Datum: the drive shaft's axis at the end plate's flat face, seen from the front, x right and y up, in mm.
- The cover houses the gear pump that supplies a vacuum pump with oil, and leads the oil in and out.
- Gears: 27.34 diameter, 9.94 wide, at (0, 0) and (0, −25). The upper one turns clockwise. Shaft and idler pin end 9.8 or less from the face.
- End plate: 5 mm outlet hole at (19, 0); M5 threads at (±20, 14) and (±20, −48); 4 mm dowels standing out 5 at (−21, 0) and (21, −32).
- Inlet: from the front at (0, −48), through a gauze disc 16 across and 0.4 thick, which a thin plate retains.
- Duty: 2.8 L/min at 2.6 bar, mineral oil at 70 to 80 °C, level never below y = −8.
- Room: a casing boss ends 17 in front of the face at (0, −35.5).
- 3,000 a year.

- **Form.** A block of 55 × 80 × 15 mm, sawn from 6061-T6 bar and milled. It stops 2 mm short of the casing boss and keeps a 5 mm floor behind the gears.
- **Chambers.** Two 27.5 mm bores, 10 mm deep, leave 0.08 mm at the gear tips and 0.06 mm of end play. The cover seats metal to metal, because a gasket would add its thickness to that play.
- **Channels.** With the upper gear turning clockwise, the teeth part on the left, so that is the suction side. A channel 6 mm wide and deep runs from the inlet round the lower gear to that side. Another leads from the right of the mesh to the outlet. Oil moves at 47 cm³/s ÷ 0.36 cm² = 1.3 m/s. At least 2.2 mm of wall parts the channels from the chambers beside them.
- **Inlet.** A 12 mm hole, with a recess of 16.25 × 0.4 mm that takes the gauze flush.
- **Load.** Even 2.6 bar over the whole face is 1,140 N, or 290 N a screw.

The model, in FreeCAD:

```python
"""Oil pump cover."""

import FreeCAD as App
import Part
from FreeCAD import Vector

CLEAR = {5: 5.5, 6: 6.6, 8: 9}
DUCT_D = 6
MODULE = 1.25
TEETH = 20
GEAR_W = 10
GEAR_D = MODULE * (TEETH + 2)
IDLER = (0, -MODULE * TEETH)
OIL_COVER, OIL_COVER_T, OIL_COVER_Y, OIL_OUT, OIL_IN, OIL_IN_D = (55, 80), 15, -19, (19, 0), (0, -48), 12
OIL_CHANNEL = [OIL_IN, (-OIL_OUT[0], -35), (-OIL_OUT[0], IDLER[1] / 2), (OIL_OUT[0], IDLER[1] / 2), OIL_OUT]
OIL_SCREWS, OIL_DOWELS = [(x, y) for y in (OIL_IN[1], 14) for x in (-20, 20)], [(-21, 0), (21, -32)]
PEG_D, PEG_IN, GAUZE_D, GAUZE_T = 4, 5, 16, 0.4


def holes(points, d, depth, z=0):
    return [Part.makeCylinder(d / 2, depth, Vector(x, y, z)) for x, y in points]


def track(points, width, depth):
    """What a cutter of that width clears along the points."""
    r = width / 2
    slots = []
    for a, b in zip(points, points[1:]):
        a, b = Vector(*a, 0), Vector(*b, 0)
        along = (b - a).normalize() * r
        side = Vector(-along.y, along.x, 0)
        outline = Part.Wire([
            Part.LineSegment(a - side, b - side).toShape(),
            Part.Arc(b - side, b + along, b + side).toShape(),
            Part.LineSegment(b + side, a + side).toShape(),
            Part.Arc(a + side, a - along, a - side).toShape(),
        ])
        slots.append(Part.Face(outline).extrude(Vector(0, 0, depth)))
    return slots[0].multiFuse(slots[1:]).removeSplitter()


cover = Part.makeBox(*OIL_COVER, OIL_COVER_T, Vector(-OIL_COVER[0] / 2, OIL_COVER_Y - OIL_COVER[1] / 2, 0))
cuts = holes([(0, 0), IDLER], GEAR_D, GEAR_W)
cuts.append(track(OIL_CHANNEL, DUCT_D, DUCT_D))
cuts += holes([OIL_IN], OIL_IN_D, OIL_COVER_T)
cuts += holes([OIL_IN], GAUZE_D + 0.25, GAUZE_T, OIL_COVER_T - GAUZE_T)
cuts += holes(OIL_SCREWS, CLEAR[5], OIL_COVER_T)
cuts += holes(OIL_DOWELS, PEG_D, PEG_IN + 1)
for tool in cuts:
    cover = cover.cut(tool)

result = cover.removeSplitter()
Part.show(result)
```
